An idler gear in a robot's wrist turns on a fixed pin, which stands in the aluminium side cover. Please design the pin.

Measure from the face of the cover's inner boss, toward the gears. Two 6202 bearings, 15 × 35 × 11, sit side by side inside the gear from 2 to 24 mm. The wrist's housing begins at 27 mm, and the pin may not touch it. Behind the face, the boss has room for a bore of up to 34 mm, 22 deep.

Two gears push on the idler from opposite sides and their tooth forces add: 0.8 kN rated and 2.1 kN at the peak, reversing, 14 mm from the boss's face. Hold the cover's metal under 40 MPa. The gear must come off the pin for a bearing change. It all runs in grease, at up to 2,470 rpm. Quantity: 1,500 a year.

The pin is a cantilever, and the soft aluminium round its root is the weak place. A 15 mm root would load the cover far too much, so the seat is 28 mm in diameter and 20 deep. The force acts 14 mm out, which gives a peak edge pressure of 2,100 / (28 × 20) × (4 + 6 × 14 / 20) = 31 MPa. The seat is 27.98 mm and is bonded into the clean bore with retaining compound, so that reversing loads can't work it loose. A press fit would miss the 40 MPa: in a 28 mm bore and a boss about 50 mm across, 0.03 mm of press alone stretches the cover's metal with nearly 60 MPa. The bond leaves only the tooth load's 31 MPa. A 4 mm hole through the pin's whole length lets the air out of the blind bore, which would otherwise push the pin back while the compound sets.

The journal is 15 mm for the bearings, ground to g6 (14.983 to 14.994 mm), so that their inner rings slide off with the gear. Where it meets the collar, the peak bends it with 2,100 × 12 N mm, or 76 MPa, which plain C45 bears easily.

A 19 mm collar, 2 mm long, stops the inner ring and keeps the turning outer ring off the boss. At the other end a circlip groove holds both bearings. The pin ends 26.5 mm out, half a millimetre short of the housing.

It is turned from bar; journal and seat are ground.

The model, in CadQuery:

```python
"""Idler pin, along z: the boss's face is at z = 20, the gears lie toward -z from it, and the housing begins at z = -7."""

import cadquery as cq

LEAD_IN = 0.5
BOND_GAP = 0.02  # the seat is bonded into its bore with retaining compound; a press would overload the aluminium
VENT = 4  # a hole through the pin, which lets the air out of the blind bore

CIRCLIPS = {15: (14.3, 1)}  # the groove's diameter and the clip's width

FORK_LEFT = 90
SPUR_Y = 97
IDLER_BEARINGS, IDLER_TOP, IDLER_SHOULDER, PIN_SEAT = (-4, 7), 18, 20, (28, 20)  # from the spur gears' inner face; the seat's diameter and depth, on which the peak load bears with 31 MPa

start = FORK_LEFT + 0.5 - SPUR_Y
end = IDLER_SHOULDER + PIN_SEAT[1]
journal, shoulder, seat, vent = 15 / 2, 19 / 2, (PIN_SEAT[0] - BOND_GAP) / 2, VENT / 2

# The groove of a circlip that bears on the bearing's face from below
groove = CIRCLIPS[15][0] / 2
groove_top = IDLER_BEARINGS[0]
groove_bottom = groove_top - CIRCLIPS[15][1] - 0.1

# Half of the section, as (radius, z)
profile = [
    (vent + LEAD_IN, start),
    (journal - LEAD_IN, start),
    (journal, start + LEAD_IN),
    (journal, groove_bottom),
    (groove, groove_bottom),
    (groove, groove_top),
    (journal, groove_top),
    (journal, IDLER_TOP),
    (shoulder - LEAD_IN, IDLER_TOP),
    (shoulder, IDLER_TOP + LEAD_IN),
    (shoulder, IDLER_SHOULDER),
    (seat - LEAD_IN, IDLER_SHOULDER),
    (seat, IDLER_SHOULDER + LEAD_IN),
    (seat, end - LEAD_IN),
    (seat - LEAD_IN, end),
    (vent + LEAD_IN, end),
    (vent, end - LEAD_IN),
    (vent, start + LEAD_IN),
]

result = cq.Workplane("XZ").polyline(profile).close().revolve(360, (0, 0), (0, 1))
```
